Between charges, the charging socket at the back of a pool robot needs a cover that keeps sand and scale off its contacts. The socket is watertight by itself.

- Socket: a round collar, 16 mm outside and 12 mm inside, stands 5 mm out of a flange 22 mm across.
- Pushed on and pulled off by wet fingers, several times a week in season.
- It must stay on while the robot drives, climbs and is rinsed.
- The robot may stand on its tail: nothing may rise more than 12 mm above the flange.
- Sun, chlorine and salt; outside pressure to 0.5 bar.
- One for each robot, 30,000 a year.

A stretchy cap over the outside of the collar needs no thread or latch. I press it in silicone, which stands sun and chlorine and keeps its grip.

The bore is 15.2 mm on a 16 mm collar, so the rubber is stretched by 5 per cent and holds itself on. A short flare at the mouth, 16.2 mm wide, lets it find the collar by feel. The side wall is 2.4 mm thick and the roof 2 mm. The roof meets the collar's end, which stops the cap.

The cap stands 7 mm above the flange, well under the 12 mm allowed. A tab 9 mm wide and 1.8 mm thick reaches 9.5 mm past the rim, so a finger can peel it off from one side.

Nothing ties it to the robot, so it can be lost; I accept that because the socket is sealed without it.

The part in CadQuery (millimetres):

```python
"""Port cap."""

import cadquery as cq

cap = (
    cq.Workplane("XZ")
    .polyline([(0, 5), (7.6, 5), (7.6, 0.8), (8.1, 0.2), (10, 0.2), (10, 6), (9, 7), (0, 7)])
    .close()
    .revolve(360, (0, 0), (0, 1))
)

tab = (
    cq.Workplane("XY", origin=(14, 0, 0.2))
    .rect(11, 9)
    .extrude(2 - 0.2)
    .edges("|Z")
    .fillet(2)
)

result = cap.union(tab)
```
